Children swap the battery of this mini quadcopter, so its pouch cell travels in a hard case; this part is the case's lower half and the body's tail. x runs to the nose, z up from the floor, mm.
- Cell: 27 x 18 x 7, only 4.5 high over its front 5, and 1.4 more in height for foam and swelling.
- Plug at the front: flange 5.9 wide and 3.0 high, x 11.75 to 12.75, centred at z 10.15; its 4.7 wide nose points forward. The socket's mouth is at x 13.8.
- A lid will close the cell's space for good.
- Bay: floor z 2.4, guides at y ±10.2, ribs above at z 12.6. The body's tail face, at x -26.7, stops the pack. The upper shell's tail juts out over that face, its underside at z 15.2.
- Floor window for a catch: x -25 to -16, 10 wide, 1.1 deep. It must release by fingertip.
- A lamp inside the body, near z 15, should show at the tail.
- 200,000 a year.

The catch decides the material. It is a tongue in the tray's own floor, 10 long, 14.5 wide and 0.95 thick, with a ramped button 0.7 high that reaches 0.6 into the window. Polypropylene bends there again and again: lifting it 0.6 strains the root by 1.5 x 0.95 x 0.6/10² = 0.9% and takes about 3 N.

The tray is 20.2 wide, 0.1 clear of each guide, with 0.75 walls and chamfered front corners that find the bay. A notch in the front wall passes the plug's nose but not its flange. Behind the cell, two stops locate the lid.

An end plate 23 wide meets the tail face and ends the travel. The side walls dip behind the lid and rise again to brace it. A slot 12 wide in its top edge shows the lamp and gives a fingernail a hold. All of it is injection moulded, parted at the rim.

The model, in CadQuery:

```python
"""Battery tray."""

from math import radians, tan
import cadquery as cq

WALL = 1.0
LOWER_WALL = 1.1
RIB_DRAFT = 0.6
SHUT_OFF = 3  # degrees, on edges along which one mould half closes on the other
PLAY = 0.1  # a side, where mouldings run on each other
SLOT = 0.7  # round a spring tongue
LEAD_IN = 0.3
BELLY_Z = 1.3
SEAM_Z = 15.2
FLOOR_Z = BELLY_Z + LOWER_WALL
PLATE_X, PLATE_T, PLATE_Y, PLATE_TOP, PLATE_R = -27.9, 1.2, 11.5, SEAM_Z - 2 * PLAY, 0.8
PACK_WALL = 0.75
PLATE_WALL = 0.9
PACK_LEAD_IN = 0.5
TRAY_X = 13.6
TRAY_Y = 10.1
TRAY_Z = FLOOR_Z + PLAY
CELL = (27, 18, 7)
CELL_X = -1.1
CELL_END_ROOM = 0.5
SWELL = 1.4
CELL_Z, CELL_BACK = TRAY_Z + PACK_WALL, CELL_X - CELL[0] / 2
TRAY_TOP = CELL_Z + CELL[2] + SWELL
LID_X, LID_TOP, TRAY_TAIL_Z = CELL_BACK - CELL_END_ROOM - WALL, TRAY_TOP + PACK_WALL, 7.5
LATCH_X = (-24.7, -14.7)
LATCH_W = 14.5
LATCH_T = 0.95
BUTTON_X = (-22.6, -18.5)
BUTTON_W = 8
BUTTON_H = 0.7
LAMP_SLOT = (12, 4.5)
INLET_W = 6
INLET_H = 3.6
FAR = 80


def slope(angle):
    return tan(radians(angle))


def block(x, y, z):
    """A box between the limits given on each axis."""
    return (
        cq.Workplane("XY")
        .box(abs(x[1] - x[0]), abs(y[1] - y[0]), abs(z[1] - z[0]), centered=False)
        .translate((min(x), min(y), min(z)))
    )


def drafted(plan, root, tip, angle=RIB_DRAFT):
    """A plan extruded from the height of its root to that of its tip, and drafted toward the tip."""
    return cq.Workplane("XY", origin=(0, 0, root)).placeSketch(plan).extrude(tip - root, taper=angle)


def rib(x, y, root, tip, angle=RIB_DRAFT):
    """A drafted block; with a negative angle it widens toward the tip."""
    length, width = abs(x[1] - x[0]), abs(y[1] - y[0])
    if angle < 0:
        growth = 2 * abs(tip - root) * slope(-angle)
        length, width = length + growth, width + growth
        root, tip, angle = tip, root, -angle
    return (
        cq.Workplane("XY", origin=(sum(x) / 2, sum(y) / 2, root))
        .rect(length, width)
        .extrude(tip - root, taper=angle)
    )


def around(centre, size):
    return centre - size / 2, centre + size / 2


def tongue_slot(x, y, z):
    """The U-shaped slot round a spring tongue that runs from its root x[0] to its tip x[1]."""
    beyond = x[1] + (SLOT if x[1] > x[0] else -SLOT)
    return block((x[0], beyond), (y[0] - SLOT, y[1] + SLOT), z).cut(block(x, y, z))


PLUG_RIM = (1, INLET_W - 0.1, INLET_H - 0.6)
PLUG_Z = TRAY_TOP - PLUG_RIM[2] / 2
PLATE_BACK, BAY_X, BAY_Y = PLATE_X + PLATE_T, TRAY_X - PACK_WALL, TRAY_Y - PACK_WALL


def pack_plan(back):
    return (
        cq.Sketch()
        .push([((back + TRAY_X) / 2, 0)])
        .rect(TRAY_X - back, 2 * TRAY_Y)
        .reset()
        .vertices(">X")
        .chamfer(PACK_LEAD_IN)
        .reset()
    )


def plate_plan():
    thickness = PLATE_T + 2 * PLAY
    return (
        cq.Sketch()
        .push([(PLATE_X + thickness / 2, 0)])
        .rect(thickness, 2 * PLATE_Y)
        .reset()
        .vertices("<X")
        .fillet(PLATE_R)
        .reset()
    )


def over_tray():
    """What lies above the tray's rim: behind the lid the walls dip, and rise again to brace the end plate, whose ramp passes under the tail"""
    brace_x = PLATE_BACK + (PLATE_TOP - LID_TOP) * slope(RIB_DRAFT)
    return (
        cq.Workplane("XZ")
        .polyline([
            (FAR, TRAY_TOP),
            (LID_X - WALL, TRAY_TOP),
            (LID_X - 3 * WALL, TRAY_TAIL_Z),
            (brace_x + 3 * WALL, TRAY_TAIL_Z),
            (brace_x, LID_TOP),
            (PLATE_BACK, PLATE_TOP - PACK_LEAD_IN),
            (PLATE_BACK - PACK_LEAD_IN, PLATE_TOP),
            (-FAR, PLATE_TOP),
            (-FAR, FAR),
            (FAR, FAR),
        ])
        .close()
        .extrude(FAR, both=True)
    )


def tray_hollows():
    """The bay with its two stops for the lid, the plug's notch, and the slot for the tail lamp and a fingernail"""
    stop = rib((LID_X - WALL, LID_X), (BAY_Y - WALL, TRAY_Y), CELL_Z, TRAY_TOP - WALL)
    return (
        rib((PLATE_X + PLATE_WALL, BAY_X), (-BAY_Y, BAY_Y), TRAY_TOP, CELL_Z)
        .union(rib((PLATE_X + PLATE_WALL, 0), (-BAY_Y, BAY_Y), TRAY_TOP, PLATE_TOP, -RIB_DRAFT))
        .cut(stop)
        .cut(stop.mirror("XZ"))
        .union(rib((BAY_X - 1, TRAY_X + PLAY), around(0, INLET_W - 1.2), PLUG_Z - INLET_H / 2 + 0.6, TRAY_TOP, -SHUT_OFF))
        .union(rib((PLATE_X - LEAD_IN, PLATE_BACK + 1), around(0, LAMP_SLOT[0]), PLATE_TOP, PLATE_TOP - LAMP_SLOT[1], SHUT_OFF))
    )


def make_battery_tray():
    tray = (
        drafted(pack_plan(PLATE_BACK - 0.5), TRAY_TOP, TRAY_Z)
        .faces("<Z")
        .edges(">X")
        .chamfer(PACK_LEAD_IN - PLAY)
        .union(drafted(plate_plan(), PLATE_TOP, TRAY_Z))
        .cut(over_tray())
        .cut(tray_hollows())
    )
    # Latch: a tongue in the floor behind the cell's box, with a ramped button that drops into the belly
    button = (
        cq.Workplane("XZ")
        .polyline([
            (LATCH_X[0], TRAY_Z),
            (LATCH_X[0], TRAY_Z - BUTTON_H),
            (BUTTON_X[0], TRAY_Z - BUTTON_H),
            (BUTTON_X[1], TRAY_Z),
        ])
        .close()
        .extrude(BUTTON_W / 2, both=True)
    )
    return (
        tray.union(block((LATCH_X[0], CELL_BACK), around(0, LATCH_W), (TRAY_Z, TRAY_Z + LATCH_T)))
        .cut(tongue_slot(LATCH_X[::-1], around(0, LATCH_W), (TRAY_Z, CELL_Z)))
        .union(button)
    )


result = make_battery_tray()
```
